A spur wheel in a robot's elbow passes up to 11 N m at 1,220 rpm into a right-angle reducer, and this shaft carries the wheel and makes the connection without play in either direction. From the outer face of the first bearing, the neighbours are two 6001 bearings (12 × 28 × 8 mm) at 0 to 8 and 69 to 77 mm, the wheel with a 14 mm bore and a 4 mm keyway at 55 to 67, a 12 × 22 × 5 lip seal at 77.5 to 82.5, and the reducer's slit clamping hub, bored 11 mm, at 96 to 116. The wheel's side is in an oil bath, the shaft enters the mounted seal hub end first, and the yearly need is 2,000.

Play here would show at the torch, so the hub end is a plain ground cylinder, 11 mm thick, that the slit hub clamps all round. A key there would bring its own clearance. The torque puts 16 × 11,000 / (π × 11³) = 42 MPa into it, which C45 carries easily.

I turn the shaft from bar against the tailstock, mill one keyseat, and grind the seats. Diameters rise from the hub end: 11, 11.97 for the seal's track, 12 for the bearing, 14 for the wheel, and a 20 mm collar that the wheel is pressed against. So the wheel and the inner bearing slide over smaller steps to their seats. The bearing is why the track, from 77 to 88.5 mm, has a size of its own: at the 12.01 mm of the bearing's seat, the tight ring would be forced over 11.5 mm of track and could score it, and oil would leak there. 11.97 mm lets the ring pass and still suits the seal. Beyond the collar, 16 mm gives the outer bearing its shoulder.

The 11 mm end passes the seal's lip freely, and a 3.5 mm ramp lifts the lip to 11.97. The track runs at only 0.8 m/s, so I leave it ground but not hardened, and accept some wear.

CAD program (OpenSCAD, mm):

```openscad
// A4 wheel shaft. Z runs from the hub end, at 54, to the outer face of the first bearing, at 168; the brief's distances count back from that face.

$fn = 96;

EGG_FLOOR = 99;
CONE_TIP = 180;
WHEEL_SEAL = [12, 22, 5];

CONE_BEARING = CONE_TIP - 20;  // inner face of the wheel shaft's outer bearing

// A shaft's profile from [diameter, end, ramp] steps, with a chamfer at each end; the third number is the length of a ramp to the next step.
function stepped(steps, start, edge = 0.5) =
    let (last = len(steps) - 1, r0 = steps[0][0] / 2, r1 = steps[last][0] / 2, end = steps[last][1])
    [
        [0, start], [r0 - edge, start], [r0, start + edge],
        for (i = [0 : last - 1]) each [
            [steps[i][0] / 2, steps[i][1]],
            [steps[i + 1][0] / 2, steps[i][1] + steps[i][2]]
        ],
        [r1, end - edge], [r1 - edge, end], [0, end]
    ];

// For a parallel key, DIN 6885 A.
module keyseat(d, width, length, at) {
    radius = width / 2 - 0.01;
    translate([d / 2 - 0.6 * width, 0, at])
        rotate([0, 90, 0])
            linear_extrude(width + 0.5)
                offset(r = radius)
                    square([length - 2 * radius, width - 2 * radius], center = true);
}

PRESS = 0.03;
TIGHT = 0.01;
KEY_L = 10;
WHEEL_KEY = 4;
A4_GEAR_LOW = EGG_FLOOR + 2;
LIP_RAMP = 3.5;  // each shaft enters its seal with an end that is thinner than the lip, and lifts it on a ramp
// the wheel shaft's plain end, clamped in the A4 reducer's input
QUILL_D = 11;
QUILL_END = 54;
QUILL_RAMP_AT = 76;
TRACK_SLIP = 0.03;  // the seal's track is thinner than the inner bearing's bore, so that the ring slides over it
WHEEL_SHAFT = stepped([
    [QUILL_D - TIGHT, QUILL_RAMP_AT, LIP_RAMP],
    [WHEEL_SEAL[0] - TRACK_SLIP, EGG_FLOOR - 8, 0],
    [WHEEL_SEAL[0] + TIGHT, EGG_FLOOR, 0],
    [14 + PRESS, A4_GEAR_LOW + 12, 0],
    [20, A4_GEAR_LOW + 18, 0],
    [16, CONE_BEARING, 0],
    [12 + TIGHT, CONE_BEARING + 8, 0]
], QUILL_END);
WHEEL_KEY_AT = A4_GEAR_LOW + 5.5;

difference() {
    rotate_extrude() polygon(WHEEL_SHAFT);
    keyseat(14, WHEEL_KEY, KEY_L, WHEEL_KEY_AT);
}
```
